A three-legged camera dolly needs the piece that closes its centre from above; 120 a year. Measured from the column's axis and the plane of the leg tops, three legs 30 wide lie under it at 60, 180 and 300 degrees, starting 70 out. Nine 12 mm posts with M6 bolts coming up through them meet it at radii of 86 and 120 on each leg, and at 70 midway between legs. A collar 120 across stands on it at height 36 and must be centred; its four M5 screws rise at (49, -18) and every quarter turn from there. The column passes through without touching, reaching 35 from the axis on two sides and 40 on the other two. A wheel 535 out can push its leg up with 245 N. It is used indoors, where hands reach it.

The leg pivots on the hub's outer edge, 148 out, and its inner end is kept from dropping 78 further in. So 245 N at the wheel becomes 245 x (535 - 70) / 78 = 1.46 kN upward on one arm. That asks for depth over each leg, and a ribbed shape at 120 a year suits sand casting in A356.

A 9 mm plate with three arms carries a central cone 36 high and a rib along each arm, highest at the middle and falling toward the tip. All walls have at least 2 degrees of draft, including the 84 mm square window, which clears the column by 2 at its closest.

The flat face is machined, since legs and posts bear on it. The M6 threads are 13 deep, under the cone and ribs where there is metal for them. The ribs stand higher than the collar's foot, so one milled 120.4 seat cut into them centres the collar.

The model, in FreeCAD:

```python
"""Upper hub."""

import math
import FreeCAD as App
import Part
from FreeCAD import Vector

PITCH = {3: 0.5, 4: 0.7, 5: 0.8, 6: 1.0, 8: 1.25, 12: 1.75}
CLEAR = {3: 3.4, 4: 4.5, 5: 5.5, 6: 6.6, 8: 9.0, 12: 12.5}
LEG_ANGLES = (180, 300, 60)
LEG_POSTS = (86, 120)
POST_R = 70
HUB_REACH, HUB_ARM, HUB_BELLY, HUB_DRAFT = 148, 28, 103, 2
HUB_PLATE, HUB_H, HUB_WINDOW = 9, 36, 84
HUB_CONE = [(0, 8), (99, 8), (72, 18), (63, 24), (62, HUB_H), (0, HUB_H)]
FIXED_RIB = [(50, 31, 17, 48), (100, 30, 19, 30), (144, 25, 17, 13)]
BOXED_RIB = [(50, 27, 19, 56), (100, 27, 20, 44), (145, 25, 20, 27)]
COLLAR_R, COLLAR_H = 60, 30
COLLAR_SCREWS = [(49, -18), (18, 49), (-49, 18), (-18, -49)]
Z = Vector(0, 0, 1)


def polar(radius, angle):
    return radius * math.cos(math.radians(angle)), radius * math.sin(math.radians(angle))


def drilled(places, d, depth):
    return [Part.makeCylinder(d / 2, depth, Vector(x, y, 0)) for x, y in places]


def tapped(places, m, depth):
    """A blind thread; the core hole goes three pitches deeper."""
    return drilled(places, m, depth) + drilled(places, m - PITCH[m], depth + 3 * PITCH[m])


def turned(profile):
    # drawn towards -x, so that the seam lies under a rib
    points = [Vector(-r, 0, z) for r, z in profile]
    return Part.Face(Part.makePolygon(points + points[:1])).revolve(Vector(0, 0, 0), Z, 360)


def tapered(corners, height, taper):
    """A drafted solid on an outline of arcs (centre, radius, first and last
    angle of the outward normal), joined by lines; radius 0 is a sharp inner corner."""
    inset = height * math.tan(math.radians(taper))

    def at(corner, angle, top):
        return corner[0] + Vector(*polar(corner[1] - top * inset, angle), top * height)

    sides, rims = [], ([], [])
    for corner, following in zip(corners, corners[1:] + corners[:1]):
        centre, radius, first, last = corner
        low = min(first, last)
        slope = Part.makeLine(at(corner, low, 0), at(corner, low, 1))
        sides += slope.revolve(centre, Z, abs(last - first)).Faces
        for top in (0, 1):
            if radius or top:
                points = [at(corner, a, top) for a in (first, (first + last) / 2, last)]
                rims[top].append(Part.Arc(*points).toShape())
        a, b = at(corner, last, 0), at(following, following[2], 0)
        if a.distanceToPoint(b) > 1e-6:
            c, d = at(following, following[2], 1), at(corner, last, 1)
            sides.append(Part.Face(Part.makePolygon([a, b, c, d, a])))
            rims[0].append(Part.makeLine(a, b))
            rims[1].append(Part.makeLine(d, c))
    ends = [Part.Face(Part.Wire(rim)) for rim in rims]
    return Part.Solid(Part.Shell(sides + ends))


HUB_POSTS = [polar(r, a) for a in LEG_ANGLES for r in LEG_POSTS] + [polar(POST_R, a + 60) for a in LEG_ANGLES]


def hub_outline():
    flat = HUB_REACH * math.cos(math.radians(60)) + HUB_ARM * math.sin(math.radians(60))
    belly = math.degrees(math.acos(flat / HUB_BELLY))
    x, y = HUB_REACH - 6, HUB_ARM - 6 * math.tan(math.radians(30))
    corners = []
    for a in sorted(LEG_ANGLES):
        turn = App.Rotation(Z, a)
        before, after = a - 60, a + 60
        corners += [
            (Vector(0, 0, 0), HUB_BELLY, before - belly, before + belly),
            (Vector(*polar(HUB_BELLY, before + belly), 0), 0, before + belly, before),
            (turn.multVec(Vector(x, -y, 0)), 6, before, a),
            (turn.multVec(Vector(x, y, 0)), 6, a, after),
            (Vector(*polar(HUB_BELLY, after - belly), 0), 0, after, after - belly),
        ]
    return corners


def rib_section(angle, lean, radius, foot, crown, height):
    out = Vector(*polar(1, angle), 0)
    across = Vector(*polar(1, angle + 90), 0)
    up = Z * math.cos(math.radians(lean)) - out * math.sin(math.radians(lean))

    def at(x, y):
        return out * radius + across * x + up * y

    # the crown's corners are rounded by 6
    slope = math.atan2(height - 6, foot - crown)
    x, y = crown - 6 * math.tan(slope / 2), height - 6
    side = (x + 6 * math.sin(slope), y + 6 * math.cos(slope))
    middle = (x + 6 * math.sin(slope / 2), y + 6 * math.cos(slope / 2))
    return Part.Wire([
        Part.makeLine(at(-foot, 6), at(foot, 6)),
        Part.makeLine(at(foot, 6), at(*side)),
        Part.Arc(at(*side), at(*middle), at(x, height)).toShape(),
        Part.makeLine(at(x, height), at(-x, height)),
        Part.Arc(at(-x, height), at(-middle[0], middle[1]), at(-side[0], side[1])).toShape(),
        Part.makeLine(at(-side[0], side[1]), at(-foot, 6)),
    ])


def upper_hub_casting():
    hub = tapered(hub_outline(), HUB_PLATE, HUB_DRAFT).fuse(turned(HUB_CONE))
    for angle, rib in zip(LEG_ANGLES, (FIXED_RIB, BOXED_RIB, BOXED_RIB)):
        sections = [rib_section(angle, lean * HUB_DRAFT, *row) for lean, row in zip((-1, 0, 1), rib)]
        hub = hub.fuse(Part.makeLoft(sections, True, True))
    c = HUB_WINDOW / 2 - 8
    window = [(Vector(x, y, 0), 8, a, a + 90) for x, y, a in ((c, c, 0), (-c, c, 90), (-c, -c, 180), (c, -c, 270))]
    return hub.removeSplitter().cut(tapered(window, 2 * HUB_H, -HUB_DRAFT))


hub = upper_hub_casting()
hub = hub.cut(Part.makeCylinder(COLLAR_R + 0.2, COLLAR_H, Vector(0, 0, HUB_H)))  # the three ribs centre the collar
hub = hub.cut(tapped(HUB_POSTS, 6, 13.1))
hub = hub.cut(drilled(COLLAR_SCREWS, CLEAR[5], HUB_H))

result = hub.removeSplitter()
Part.show(result)
```
